Left half of the closed trunk of an 87 g walking toy. Positions are (back, up) in mm from the output shaft's axis; "out" is from the seam.
- Output shaft, 2 mm, passes out through the side; its gear ends 7.6 out, the wheel's hub starts 10.9 out.
- Second shaft, 2 mm, at (10.8, 0), ends 9 out; gear ends 7.5 out.
- Motor, 6 x 14, upright, 10.8 back, from 11 up. Its two 0.7 mm leads enter along the seam at (20.5, 33.1) and are gripped at (5.2, 27.1).
- Leg fork, 1.2 thick, slot 3.95, at (0, -16.5), from 16.1 out; pushes 3 N fore and aft. A ring, bore 2.57, retains it.
- Arm rocker, bore 4.45, at (0, 30.5), from 18.5 out; the floor of the shoulder shell set on it ends 25.9 out, and a 2 x 6 tapping screw seats 26 out.
- Roller, 9.6 x 5.6, bore 3.65, at (-9.7, 22.3).
- Tail clips, 8.4 wide, for a 3 mm bar at (23, 39.8).
- Left free on the walker, for the kit's other two builds: a 3.8 mm peg at (15.5, -6.5), from 19.5 to 27 out, and half of a 3.6 mm peg on the seam, 10.5 down, that points back and ends 26 back.
- Right half: 2 x 6 screws at (13, -15.5), (-0.5, 22); 2 mm pegs at (6.5, 30.7), (10.5, -22.5).
- 200,000 yearly.

Nearly everything this half carries points sideways, so I mould it in ABS, parted at the seam, with posts, bosses and sockets along the one opening direction. The walls are 1.2 mm.

The shafts run in the plastic itself. The output bore is 2.08 mm and goes through the side; the second shaft's is 2.03 mm and stays closed outside, so that the shaft can't wander out.

The leg's post has three steps. The fork slides on the middle one, 3.8 mm across, which has 1.4 mm of length for a 1.2 mm fork. The ring stops on its end and so can't pinch the fork. The post's root is hollow, to avoid a sink mark. At 3 N it sees under 2 MPa.

Two ribs are bored 0.09 mm under the motor's diameter, and closing the body squeezes it still. The shoulder post is cored for its screw, which seats on the post's end and leaves the rocker free.

The screw, peg and roller bosses are 4.5 to 5.2 mm across. Solid behind their holes, on a 1.2 mm wall, they would leave sink marks outside. So each is cored from outside, 2.4 mm wide, to 1.2 mm short of its hole or of the roller's axle. That leaves tubes 1.1 to 1.4 mm thick; only where the roller's boss runs into the front wall does up to 2.2 mm remain.

CAD program (FreeCAD, mm):

```python
"""Left body. x runs out from the seam, y back and z up; the output shaft's axis lies at y = 0, z = CRANK_Z."""

import FreeCAD as App
import Part
from FreeCAD import Vector
from math import atan2, cos, radians, tan

DRAFT = 1
WALL = 1.2
GAP = 0.3  # between faces that pass each other
SIDE_PLAY = 0.1
SLIP, GRIP = 0.05, 0.09  # a pressed peg is SLIP smaller than its socket, and GRIP larger than the circle of its crush ribs
BITE, LAND = 0.8, 0.3  # each rib bears only so long and so wide: a thumb seats or frees a peg with about 17 N
RIB_ANGLES = (80, 200, 320)
LEAD = 0.3  # lead-in chamfer
PEG, SOCKET = 2, 4.2  # locating pegs and their bosses
PEG_LENGTH = 2.5
CRANK_Z = 52.5
GUIDE_Z = 36
SHOULDER_Z = 83
MODULE = 0.4
PINION_TEETH = 11
WHEEL_TEETH = 43
IDLER_Y = MODULE * (PINION_TEETH + WHEEL_TEETH) / 2
BORE = 2.08
IDLER_SEAT = 2.03
IDLER_LENGTH = 18
GEAR_FACE, PINION_FACE = 1.2, 3.5
SECOND_X = 2.8
OUTPUT_X = 5.1
OUTPUT_HUB = 2.5
END_PLAY = 0.05  # twice END_PLAY is left between each gear and its boss
MOTOR_D = 6
MOTOR_LENGTH = 14
MOTOR_Z = 63.5  # its front face
HULL_X, BELLY_X, NECK_X, THORAX_X = 10.2, 10.5, 6, 15.7
HULL = [(-7.5, 58.5, 3.5), (-7.5, 43.5, 5), (3, 29.5, 8), (8, 25, 3.5), (13, 25, 3.5), (22.5, 37, 12), (22.5, 60.5, 4), (18, 66, 2), (18, 76, 3.5), (4, 76, 3.5), (4, 58.5, 1)]
BELLY = [(-15, 63), (-15, 53.5), (-5, 38.5), (6, 38.5), (6, 63)]
BARREL_AT, BARREL_R, BARREL_TOP, WAIST_Z = (-0.5, 6.8), 19, 60.5, 55.5  # the wheels stand proud of the belly
GEAR_HUMP_D, GEAR_HUMP_X = 21.6, 8.8
NECK = [(-7.3, 57), (-7.3, 73), (9, 73), (9, 57)]
CROTCH = [(-11.8, 46.5, 1), (-10.5, 41, 6), (-3, 31, 6), (6, 26.5, 1), (8, 34, 1), (-6, 48, 1)]
CROTCH_SIDE = [(-9, 46, 1), (-7.5, 41.5, 5), (-1, 33, 5), (5.5, 29.5, 1), (7, 34, 1), (-6, 47, 1)]
THORAX = [(-8, 68.5, 2), (-13, 72.5, 3), (-13, 80, 3), (-2, 89, 4), (20, 89, 2), (22, 80, 3), (17, 72, 3), (9, 66.5, 6)]
THORAX_SIDE = [(-4, 69.5, 2), (-9, 74, 3), (-10.5, 80.5, 3), (-1.5, 88, 4), (19, 88, 2), (20.5, 80.5, 3), (15.5, 73.5, 3), (8, 68, 6)]
ROLLER_AT, ROLLER_D, ROLLER_WIDTH, ROLLER_AXLE = (-9.7, 74.8), 9.6, 5.6, 3.4
BODY_SCREWS = [(13, 37), (-0.5, 74.5)]
BODY_PEGS = [(6.5, 83.2), (10.5, 30)]
SCREW_LENGTH = 6
PILOT = 1.6
CRADLE_Z, CRADLE_GRIP = (66, 75), 0.09
LEAD_NOTCH = (20.5, 85.6)  # where the leads enter the body
WIRE, WIRE_GRIP_AT = 0.7, (5.2, 79.6)  # ribs of both halves pinch the leads there
POST_D = 4.3
GUIDE_POST, GUIDE_PIN, RING_PIN = 6.2, 3.8, 2.6  # the fork slides on the middle step, and the ring stops on its end
REAR_PEG_AT, REAR_PEG_X = (15.5, 46), 27
BACK_PEG_Z, BACK_PEG, BACK_PEG_Y = 42, 3.6, 26
TAIL_LUG = [(17.5, 87), (19.5, 95.5, 3), (26.5, 95.5, 3), (26.5, 89, 3), (20.5, 82.5)]
TAIL_WAY = [(15, 89.1), (20.1, 89.1, 2), (22.35, 79), (32, 79), (32, 99), (15, 99)]  # between the lugs
LINK_X = (16.1, 18.4)
LINK_RECESS_X = 17.3
RING_WIDTH = 2.2
RING_X = LINK_RECESS_X + SIDE_PLAY
ROCKER_X = (LINK_X[1] + SIDE_PLAY, 21.3)
WASHER_X = 26
TAIL_ROOT = (23, 92.3)
TAIL_HALF = 4.2
TAIL_PLATE = 3.3
TAIL_BAR = 3
TAIL_CHEEK = TAIL_HALF + SIDE_PLAY  # half the width of the tail clips, with play


def spot(axis, level, a, b):
    """The point (a, b) of a sketch that lies square to axis, at level."""
    return Vector(*{"x": (level, a, b), "y": (a, level, b), "z": (a, b, level)}[axis])


def sketch(axis, level, corners, inset=0):
    """An outline with rounded corners, drawn in by inset."""
    points = [Vector(c[0], c[1], 0) for c in corners]
    after = points[1:] + points[:1]
    hand = 1 if sum(p.cross(q).z for p, q in zip(points, after)) > 0 else -1
    ways = [(q - p).normalize() for p, q in zip(points, after)]
    bends = []
    for corner, point, come, go in zip(corners, points, ways[-1:] + ways, ways):
        turn = atan2(come.cross(go).z, come.dot(go))
        point = point + Vector(0, 0, hand).cross(come + go) * (inset / (1 + cos(turn)))
        if len(corner) == 2:
            bends.append([point])
            continue
        r = max(corner[2] - (inset if turn * hand > 0 else -inset), 0.2)
        leg, sag = r * tan(abs(turn) / 2), r / cos(turn / 2) - r
        bends.append([point - come * leg, point + (go - come).normalize() * sag, point + go * leg])
    bends = [[spot(axis, level, p.x, p.y) for p in bend] for bend in bends]
    edges = []
    for bend, following in zip(bends, bends[1:] + bends[:1]):
        if len(bend) == 3:
            edges.append(Part.Arc(*bend).toShape())
        edges.append(Part.LineSegment(bend[-1], following[0]).toShape())
    return Part.Wire(edges)


def oblong(at, width, height, r=0, slant=0):
    """A rectangle about a point, turned by slant."""
    ends = [turned((i * width / 2, j * height / 2), slant) for i, j in ((-1, -1), (1, -1), (1, 1), (-1, 1))]
    return [(at[0] + a, at[1] + b, *([r] if r else [])) for a, b in ends]


def turned(at, angle):
    """A point (y, z) turned about x."""
    p = App.Rotation(Vector(0, 0, 1), angle).multVec(Vector(at[0], at[1], 0))
    return p.x, p.y


def blend(axis, sections):
    """A loft through sections (level, outline) or (level, outline, inset)."""
    return Part.makeLoft([sketch(axis, *section) for section in sections], True, True)


def pad(axis, corners, start, end, edge=0, inset=0, draft=DRAFT):
    """An extrusion that narrows by its draft from start to end, where its edge may be rounded."""
    far = inset + abs(end - start) * tan(radians(draft))
    feature = blend(axis, [(start, corners, inset), (end, corners, far)])
    if edge:
        way = spot(axis, end - start, 0, 0)
        end_face = max(feature.Faces, key=lambda f: f.CenterOfMass.dot(way))
        feature = feature.makeFillet(edge, end_face.Edges)
    return feature


def spun(axis, at, corners):
    """A revolve of corners (radius, level) about a line along axis."""
    along, outward = spot(axis, 1, 0, 0), spot(axis, 0, 0, -1)
    profile = Part.Face(sketch("z", 0, corners))
    profile.Placement = App.Placement(Vector(0, 0, 0), App.Rotation(outward, along, outward.cross(along), "XYZ"))
    return profile.revolve(Vector(0, 0, 0), along, 360).translated(spot(axis, 0, *at))


def boss(axis, at, d, start, end, edge=0):
    """A round boss with draft."""
    tip = (d / 2 - abs(end - start) * tan(radians(DRAFT)), end, *([edge] if edge else []))
    return spun(axis, at, [(0, start), (d / 2, start), tip, (0, end)])


def peg(axis, at, d, start, end):
    """A pin with a lead-in at its end."""
    back = end - (LEAD if end > start else -LEAD)
    r = d / 2
    return spun(axis, at, [(0, start), (r, start), (r, back), (r - LEAD, end), (0, end)])


def bore(axis, at, d, mouth, end):
    """A straight hole with a lead-in at its mouth."""
    lead = 0.7 * LEAD
    return spun(axis, at, [(0, mouth), (d / 2 + lead, mouth), (d / 2, mouth + (lead if end > mouth else -lead)), (d / 2, end), (0, end)])


def socket(axis, at, d, mouth, tip, end):
    """A hole that guides a peg of diameter d, with three crush ribs that grip it just short of its tip. The hole ends at end."""
    r, way = (d + SLIP) / 2, 1 if tip > mouth else -1
    start = tip - way * (LEAD + BITE)
    ramp, crest = start - way * 0.5, (d - GRIP) / 2
    ribs = [pad(axis, oblong(turned((r, 0), angle), 1, LAND, slant=angle), ramp, end + way, draft=0) for angle in RIB_ANGLES]
    room = spun(axis, (0, 0), [(0, ramp), (r + 0.05, ramp), (crest, start), (crest, end + way), (0, end + way)])
    hole = spun(axis, (0, 0), [(0, mouth), (r + 0.2, mouth), (r, mouth + way * 0.2), (r, end), (0, end)])
    return hole.cut([rib.cut(room) for rib in ribs]).translated(spot(axis, 0, *at))


def pilot(axis, at, mouth, depth):
    """A cored hole for a tapping screw, with draft; depth has the sign of its way."""
    way = depth / abs(depth)
    return spun(axis, at, [(0, mouth), (PILOT / 2 + LEAD, mouth), (PILOT / 2 + 0.04, mouth + way * LEAD), (PILOT / 2 - 0.04, mouth + depth), (0, mouth + depth)])


def body_form(wall):
    """The outside of a body half or, with a wall, the room in it."""
    seam = -1 if wall else 0
    r, top = BARREL_R - wall, BARREL_TOP - wall
    waist = [] if wall else [(r, WAIST_Z - 0.3), (r - 0.3, WAIST_Z), (r, WAIST_Z + 0.3)]
    belly = spun("z", BARREL_AT, [(0, 37), (r, 37), *waist, (r, top - 0.4, 2.4 - wall), (0, top + 1.5)])
    belly = belly.common(pad("x", BELLY, seam, BELLY_X - wall, inset=wall))
    form = pad("x", HULL, seam, HULL_X - wall, 3 - wall, wall)
    form = form.fuse(belly)
    form = form.fuse(boss("x", (0, CRANK_Z), GEAR_HUMP_D - 2 * wall, seam, GEAR_HUMP_X - wall))
    form = form.fuse(pad("x", NECK, seam, NECK_X - wall, 2 - wall, wall))
    form = form.fuse(blend("x", [(seam, CROTCH, wall), (3 - wall / 2, CROTCH, wall + 0.2), (5.5 - wall, CROTCH_SIDE, wall * 0.6)]))
    form = form.fuse(blend("x", [(seam, THORAX, wall), (9 - wall / 4, THORAX, wall + 0.2), (THORAX_X - wall, THORAX_SIDE, wall * 0.75)]))
    return form.removeSplitter()


def post_d(x):
    """The shoulder post's diameter, with its draft."""
    return POST_D - 2 * (x - ROCKER_X[0]) * tan(radians(DRAFT))


def body_half():
    """What both halves have: shell, motor cradle, posts and lugs."""
    motor_top, cradle_r = MOTOR_Z + MOTOR_LENGTH, (MOTOR_D - CRADLE_GRIP) / 2
    ribs = [pad("x", oblong((IDLER_Y, z), 10, 1.3), THORAX_X, 0.2, draft=0.6) for z in CRADLE_Z]
    ribs += [
        pad("x", oblong((IDLER_Y, MOTOR_Z - 0.65), 5, 1.3), THORAX_X, 1.2, draft=0.6),
        pad("x", oblong((IDLER_Y, motor_top + 0.65), 4, 1.3), THORAX_X, 1.8, draft=0.6),
        pad("x", oblong((WIRE_GRIP_AT[0], WIRE_GRIP_AT[1] + 0.5), 1.3, 3.4), THORAX_X, WIRE / 2 - 0.05, draft=0.6),
        boss("x", ROLLER_AT, 5.2, THORAX_X, ROLLER_WIDTH / 2 + GAP),
    ]
    inside = ribs[0].fuse(ribs[1:]).common(body_form(WALL / 2))
    inside = inside.cut(spun("z", (0, IDLER_Y), [(0, MOTOR_Z - 0.05), (cradle_r, MOTOR_Z - 0.05), (cradle_r, motor_top + 0.15), (0, motor_top + 0.15)]))

    lug = pad("x", TAIL_LUG, 0, TAIL_CHEEK + 2.4, 0.5).cut(pad("x", TAIL_WAY, 0, TAIL_CHEEK))

    back_peg = boss("y", (0, BACK_PEG_Z), BACK_PEG, BACK_PEG_Y - 5, BACK_PEG_Y, 0.4)
    back_peg = back_peg.common(Part.makeBox(BACK_PEG, 10, 2 * BACK_PEG, Vector(0, BACK_PEG_Y - 8, BACK_PEG_Z - BACK_PEG)))

    part = body_form(0)
    for feature in (
        back_peg,
        lug,
        boss("x", (0, GUIDE_Z), GUIDE_POST, 0, LINK_X[0] - SIDE_PLAY),
        boss("x", REAR_PEG_AT, 5.5, HULL_X - 2, 19.5, 0.6),
        boss("x", (0, SHOULDER_Z), 8, THORAX_X - 1, ROCKER_X[0] - SIDE_PLAY),
    ):
        part = part.fuse(feature)
    part = part.cut(body_form(WALL))
    part = part.cut(pad("x", oblong(ROLLER_AT, ROLLER_D + 1, ROLLER_D + 1, ROLLER_D / 2), 0, ROLLER_WIDTH / 2 + GAP))
    for feature in (
        inside,
        peg("x", ROLLER_AT, ROLLER_AXLE, ROLLER_WIDTH / 2 + 1, 0.1),
        peg("x", TAIL_ROOT, TAIL_BAR, TAIL_CHEEK + 1, TAIL_HALF - TAIL_PLATE),
        spun("x", (0, GUIDE_Z), [(0, LINK_X[0] - 1), (GUIDE_PIN / 2, LINK_X[0] - 1), (GUIDE_PIN / 2, RING_X), (0, RING_X)]),
        peg("x", (0, GUIDE_Z), RING_PIN, RING_X - 1, RING_X + RING_WIDTH),
    ):
        part = part.fuse(feature)
    part = part.cut(boss("x", (0, GUIDE_Z), GUIDE_POST - 2 * WALL, 0, LINK_X[0] - 2))
    part = part.fuse(boss("x", REAR_PEG_AT, 3.8, 19, REAR_PEG_X, 0.3))
    part = part.cut(boss("x", REAR_PEG_AT, 3, HULL_X - 3, 18))
    part = part.cut(pilot("x", REAR_PEG_AT, REAR_PEG_X, -4))
    part = part.fuse(boss("x", (0, SHOULDER_Z), post_d(ROCKER_X[0] - 0.5), ROCKER_X[0] - 0.5, WASHER_X, LEAD))
    part = part.cut(boss("x", (0, SHOULDER_Z), 5, THORAX_X - 3, ROCKER_X[0] - 1.5))
    part = part.cut(pilot("x", (0, SHOULDER_Z), WASHER_X, -SCREW_LENGTH - 0.8))
    return part.cut(pad("x", oblong(LEAD_NOTCH, 5, 3), 0, 1.8))


def bearings(part, output_x, idler_x):
    """Adds the bosses of both gear shafts, which end at these distances from the seam."""
    for y, d, start, wall, end in ((0, BORE, output_x, BELLY_X, BELLY_X + 1), (IDLER_Y, IDLER_SEAT, idler_x, HULL_X, IDLER_LENGTH / 2 + 0.1)):
        part = part.fuse(boss("x", (y, CRANK_Z), 4.8, wall - 0.5, start))
        part = part.cut(bore("x", (y, CRANK_Z), d, start, end))
    return part


def side_wall(at):
    """How far from the seam a boss at (y, z) meets the side wall."""
    return (THORAX_X if at[1] > MOTOR_Z else HULL_X) - WALL / 2


part = bearings(body_half(), OUTPUT_X + OUTPUT_HUB + 2 * END_PLAY, SECOND_X + GEAR_FACE + PINION_FACE + 2 * END_PLAY)
for at in BODY_SCREWS:
    part = part.fuse(boss("x", at, 4.8, side_wall(at), 0))
    part = part.cut(pilot("x", at, 0, SCREW_LENGTH))
for at in BODY_PEGS:
    part = part.fuse(boss("x", at, SOCKET + 0.3, side_wall(at), 0))
    part = part.cut(socket("x", at, PEG, 0, PEG_LENGTH, PEG_LENGTH + 1))
# Against sink marks, these bosses are cored from outside, to a wall's thickness short of their holes or of the roller's axle
for places, end in ((BODY_SCREWS, SCREW_LENGTH), (BODY_PEGS, PEG_LENGTH + 1), ([ROLLER_AT], ROLLER_WIDTH / 2 + GAP)):
    for at in places:
        part = part.cut(boss("x", at, 2.4, side_wall(at) + 1, end + WALL))

result = part.removeSplitter()
Part.show(result)
```
